- The loose half of a clamp that holds a robot's cable harness inside its column, so the swinging loop beyond can't tug at the connections.
- Fixed half: a steel plate 70 mm wide and 12 thick. Its lower edge runs through the harness's centre, with a half-round of 42 mm diameter cut into it. That edge has two M6 threads, 16 deep, 28 mm either side of the centre and in the middle of the thickness.
- Between clamp and harness: a slit rubber bush. Free, it has a 35 mm bore and a 43 mm waist, 12 mm long between flanges of 50 mm. The sleeved harness is 36 mm thick.
- The clamp goes on round a harness that is already threaded, and is tightened from below.
- Load: the loop's weight and its pull as the robot turns. 300 a year.

The bush's flanges stand 12 mm apart, so this half is 12 thick and sits between them. I laser-cut it from S235 plate, 70 by 28 mm, with a half-round of 42. Closed, the eye squeezes the rubber between 42 and 36 mm, so its wall goes from 4 to 3 mm. That grips the sleeve without crushing the leads.

The screws must come from below, so they run edgewise through the plate. Two 6.6 mm holes go through the full 28 mm. At 28 off centre each has 3.7 mm of steel toward the eye and as much toward the end, and 2.7 mm to either face. M6 × 40 screws reach 12 mm into the threads.

Under the eye 7 mm of plate remains, plenty for a light pull. The profile is cut in one pass, and only the two long holes need a drill.

The model, in build123d:

```python
"""Hanger cap."""

import math
from collections import namedtuple
from functools import cache
from build123d import *

LEAD_IN = 0.6  # chamfer at the mouth of each seat
DRILL_POINT, JIG_DRILL_POINT = 140, 118
PITCH = {3: 0.5, 4: 0.7, 5: 0.8, 6: 1, 8: 1.25, 10: 1.5, 12: 1.75, 14: 2}
TAP_DRILL = {3: 2.5, 4: 3.3, 5: 4.2, 6: 5, 8: 6.8, 10: 8.5, 12: 10.2, 14: 12}
CLEAR = {3: 3.4, 4: 4.5, 5: 5.5, 6: 6.6, 8: 9, 10: 11, 12: 13.5, 14: 15.5}  # ISO 273, medium
LEFT = (0, 1, 0)
RIGHT = (0, -1, 0)
FRONT = (1, 0, 0)
HANGER_W = 70
HANGER_T = 12
HANGER_EYE = 42
HANGER_CAP_H, HANGER_CAP_PITCH = 28, 56


def facing(point, out):
    """A place whose z looks along out."""
    ahead = Vector(LEFT if abs(out[0]) > 0.95 else FRONT)
    return Location(Plane(point, ahead - Vector(out) * ahead.dot(Vector(out)), out))


def half_section(*points):
    """(radius, z) corners of a round piece."""
    with BuildSketch(Plane.XZ) as section:
        Polygon(*points, align=None)
    return section.sketch


Holes = namedtuple("Holes", "kind d depth out at")


def drilled_depth(holes):
    return holes.depth + (3 * PITCH[holes.d] if holes.kind == "tap" else 1.5)


def cut(*groups):
    """Takes groups of holes out of the part that is being built."""
    for holes in groups:
        r, deep = holes.d / 2, -holes.depth
        wall = [(r, 0), (r, deep), (0, deep)]
        if holes.kind in ("tap", "ream"):
            core, floor = (TAP_DRILL[holes.d] if holes.kind == "tap" else holes.d - 0.2) / 2, -drilled_depth(holes)
            wall = [(r, 0), (r, deep), (core, deep), (core, floor), (0, floor - core / math.tan(math.radians(DRILL_POINT / 2)))]
        if holes.kind == "blind":
            wall[-1] = (0, deep - r / math.tan(math.radians(JIG_DRILL_POINT / 2)))
        above = LEAD_IN * (holes.kind == "plug")  # a port's countersink runs out through the cast skin
        if holes.kind in ("seat", "ream", "plug"):
            wall = [(r + LEAD_IN + above, above), (r, -LEAD_IN), *wall[1:]]
        with BuildPart(mode=Mode.PRIVATE) as tool:
            revolve(half_section((0, above), *wall), Axis.Z)
        with Locations(*[facing(p, holes.out) for p in holes.at]):
            add(tool.part, mode=Mode.SUBTRACT)


HANGER_CAP_TAPS = Holes("tap", 6, 16, RIGHT, [(s * HANGER_CAP_PITCH / 2, 0, HANGER_T / 2) for s in (-1, 1)])
HANGER_CAP_BOLTS = Holes("drill", CLEAR[6], HANGER_CAP_H, RIGHT, [(x, -HANGER_CAP_H, z) for x, _, z in HANGER_CAP_TAPS.at])


@cache
def make_hanger_cap():
    """Drawn up to the hanger, it squeezes the bush's wall from 4 to 3 round the harness and its sleeve."""
    with BuildPart() as cap:
        with BuildSketch():
            Rectangle(HANGER_W, HANGER_CAP_H, align=(Align.CENTER, Align.MAX))
            Circle(HANGER_EYE / 2, mode=Mode.SUBTRACT)
        extrude(amount=HANGER_T)
        cut(HANGER_CAP_BOLTS)
    return cap.part


result = make_hanger_cap()
```
